This is the outer shell of a toy dog's right hind leg, which carries an idle wheel. From the hip axis on the leg's seam, with x rearward and y up, the inner shell's outline runs from x −20 to 58 and y 21 to −95, and its 2.6 x 8 mm tapping screws, whose heads bear 3.2 mm inside the seam, arrive at (32, −17), (35, −87) and (38, −44). The inner shell's edge has a rebate 1.2 mm deep, and its screw wells end at that depth. A 3 mm axle at (35, −75.5) turns in this shell; its 5.6 mm head lies 1.45 mm inside the seam, and the wheel, 43 mm across at its inner face and 55 mm at the tread, begins 11.6 mm outside it. The wheel carries 4 N in use and up to 40 N from a child's hand. Indoor use, 100,000 a year.

A leg that is two half shells can be hollow, light and moulded without slides, so this half is ABS, 2.2 mm thick, and draws straight out from the seam. Thigh, round knee and shin are one piece, since nothing moves between them.

The wheel decides the foot. A dished flat 11 mm outside the seam leaves a gap of 0.6 mm to the wheel, and its sides flare outward round the tyre. The axle gets a plain bore in a boss that runs from that flat to 1.2 mm inside the seam. This 12 mm of length limits the overhung wheel's wobble. The bore is 3.16 mm at the wheel and widens inward to 3.43 mm for draft, so the wheel can lean 1.4° each way, or 0.7 mm at the tread. The boss's end stops the axle's head after 0.25 mm, which with the gap at the flat gives the wheel 0.85 mm of end play.

Three 5.2 mm bosses with 2.08 mm pilots take the screws from the inner side, so the outside shows none. A lip 1.2 mm high locates the two halves. A shallow ring is sunk in the knee's face.

CAD program (CadQuery, mm):

```python
"""Rear outer right. Drawn as a left leg's shell, with z outward, and mirrored at the end: its outside faces -z."""

import math
import cadquery as cq

LEG_DROP = 75.5  # leg axis above wheel axle
REAR_AXLE = (35, -LEG_DROP)
WALL = 2.2
DRAFT = 0.6
LIP, LIP_IN = 1.2, 1.08  # height of the lip; its outside, from the skin
PILOT_D, POST_D = 2.08, 5.2
# outline, middle, (height of the crown, its rise along y), fullness
REAR_THIGH = ([(-12, 18), (-20, 7), (-19, -6), (-11, -19), (2, -25), (18, -26), (30, -17), (29, -2), (18, 13), (3, 21)], (3, -2), (17, 0), 2.5)
REAR_SHIN = ([(23, -29), (22, -45), (18, -61), (16, -76), (20, -89), (32, -95), (45, -92), (55, -81), (58, -63), (55, -44), (46, -25), (33, -14)], (38, -57), (22, -0.17), 4.4)
REAR_KNEE = (32, -17)
KNEE_R, KNEE_DISC_R, KNEE_OUT = 13.3, 11.6, 18.5
FOOT_OUT = 11  # this half's flat for the wheel
REAR_LEG_SCREWS = [REAR_KNEE, (35, -87), (38, -44)]
RIM_FOOT_R = 21.5
AXLE_D = 3


def peg(at, z0, z1, d, draft=DRAFT):
    """A round feature along z: d across at z0, and narrower toward z1 (wider, with a negative draft)."""
    top = d / 2 - abs(z1 - z0) * math.tan(math.radians(draft))
    return cq.Solid.makeCone(d / 2, top, abs(z1 - z0), cq.Vector(*at, z0), cq.Vector(0, 0, math.copysign(1, z1 - z0)))


def turned(profile, at=(0, 0)):
    """A solid of revolution about z from (radius, z) corners."""
    return cq.Workplane("XZ", origin=(*at, 0)).polyline(profile).close().revolve(360, (0, 0, 0), (0, 1, 0))


def spaced(rows, count):
    """count + 1 rows at even steps along a list of rows."""
    run = [0]
    for a, b in zip(rows, rows[1:]):
        run.append(run[-1] + math.dist(a, b))
    result = []
    for k in range(count + 1):
        s = run[-1] * k / count
        i = min(sum(r <= s for r in run), len(rows) - 1) - 1
        t = (s - run[i]) / (run[i + 1] - run[i])
        result.append([a + (b - a) * t for a, b in zip(rows[i], rows[i + 1])])
    return result


def outline(points, count):
    """Points at even steps on a smooth closed curve."""
    curve = cq.Edge.makeSpline([cq.Vector(*p) for p in points], periodic=True)
    return curve.positions([k / count for k in range(count)])


def oval(angle, fullness):
    c, s = math.cos(angle), math.sin(angle)
    k = (abs(c) ** fullness + abs(s) ** fullness) ** (-1 / fullness)
    return k * c, k * s


def dome(rings, tip, inset):
    """Lofts rings from the seam at z = 0 to a tip. inset: how far inside the skin it lies."""
    grid = []
    for i, ring in enumerate(rings):
        row = []
        for j, p in enumerate(ring):
            if i == 0:
                up = cq.Vector(0, 0, 1)
            else:
                up = (rings[i + 1][j] if i + 1 < len(rings) else tip) - rings[i - 1][j]
            along = ring[(j + 1) % len(ring)] - ring[j - 1]
            row.append(p - along.cross(up).normalized() * inset)
        grid.append(row)
    grid.append([tip - cq.Vector(0, 0, inset)] * len(rings[0]))
    skin = cq.Face.makeSplineApprox([[*row, row[0]] for row in grid], tol=0.03, minDeg=3, maxDeg=3)
    rim = cq.Wire.assembleEdges([e for e in skin.Edges() if e.IsClosed() and e.Length() > 1])
    body = cq.Solid.makeSolid(cq.Shell.makeShell([skin, cq.Face.makeFromWires(rim)])).fix()
    return cq.Workplane(obj=body)


def pillow(shape, inset):
    """A cushion, such as half of a thigh: its outline swells to a crown."""
    points, middle, (high, rise), fullness = shape
    middle = cq.Vector(*middle)
    ring = outline(points, 72)
    reach = sum((p - middle).Length for p in ring) / len(ring)
    slope = math.tan(math.radians(3 * DRAFT))
    curve = [(r * (reach - h * high * slope), h * high) for r, h in (oval(math.pi * k / 200, fullness) for k in range(101))]
    rings = []
    for r, h in spaced(curve, 28)[:-1]:
        flat = [middle + (p - middle) * (r / reach) for p in ring]
        rings.append([q + cq.Vector(0, 0, h * (1 + rise * (q.y - middle.y) / high)) for q in flat])
    return dome(rings, middle + cq.Vector(0, 0, high), inset)


def one(body):
    """The largest solid that a boolean leaves."""
    return cq.Workplane(obj=max(body.solids().vals(), key=lambda s: s.Volume()))


def seam(body, z1):
    """A body's face on the seam, drawn out to z1."""
    return cq.Solid.extrudeLinear(body.faces("<Z").val(), cq.Vector(0, 0, z1))


def ceiling(body, at):
    """How far a body reaches along z over a point."""
    line = cq.Edge.makeLine(cq.Vector(*at, -1), cq.Vector(*at, 50))
    return max(v.Z for v in line.intersect(body.val()).Vertices())


def pilot(room, at, z0):
    """A boss's hole, cored down to the wall."""
    x, y = at
    reach = min(ceiling(room, p) for p in [(x + 1.2, y), (x, y + 1.2), (x - 1.2, y), (x, y - 1.2)])
    return peg(at, z0 - 0.01, z0 + min(reach - z0, 10 * PILOT_D), PILOT_D)


def rear_skin(inset):
    barrel = turned(
        [
            (0, 0),
            (KNEE_R - inset, 0),
            (KNEE_R - inset - 0.3, KNEE_OUT - 3 - inset / 4),
            (KNEE_DISC_R - inset * 0.8, KNEE_OUT - inset),
            (0, KNEE_OUT - inset),
        ],
        REAR_KNEE,
    )
    wheel = turned(
        [
            (0, FOOT_OUT - inset),
            (RIM_FOOT_R + 1.8 + inset / 1.7, FOOT_OUT - inset),
            (RIM_FOOT_R + 13 + inset * 1.15, FOOT_OUT + 20),
            (0, FOOT_OUT + 20),
        ],
        REAR_AXLE,
    )
    upper = pillow(REAR_THIGH, inset)
    lower = one(pillow(REAR_SHIN, inset).cut(wheel))
    return one(upper.union(barrel.add(lower)))


def knee_disc(knee):
    return turned(
        [
            (KNEE_DISC_R - 2.4, KNEE_OUT + 1),
            (KNEE_DISC_R - 2.4, KNEE_OUT - 0.5),
            (KNEE_DISC_R - 1.3, KNEE_OUT - 0.5),
            (KNEE_DISC_R - 1.3, KNEE_OUT + 1),
        ],
        knee,
    )


def make_rear_outer_left():
    # the skin with its lip, and the room inside it around the bosses
    outer = rear_skin(0).union(seam(rear_skin(LIP_IN), -LIP))
    inner = rear_skin(WALL)
    room = inner.union(seam(inner, -2 * LIP))
    for at in REAR_LEG_SCREWS:
        room = room.cut(peg(at, -2, 40, POST_D, -DRAFT))
    room = room.cut(peg(REAR_AXLE, -2, 12, AXLE_D + 3.6, -DRAFT))
    leg = one(outer.cut(room))

    leg = leg.cut(knee_disc(REAR_KNEE))
    leg = leg.cut(peg(REAR_AXLE, FOOT_OUT + 0.5, -3, AXLE_D + 0.16, -DRAFT))
    for at in REAR_LEG_SCREWS:
        leg = leg.cut(pilot(inner, at, -LIP))
    return leg


left = make_rear_outer_left()

result = left.mirror("XY")
```
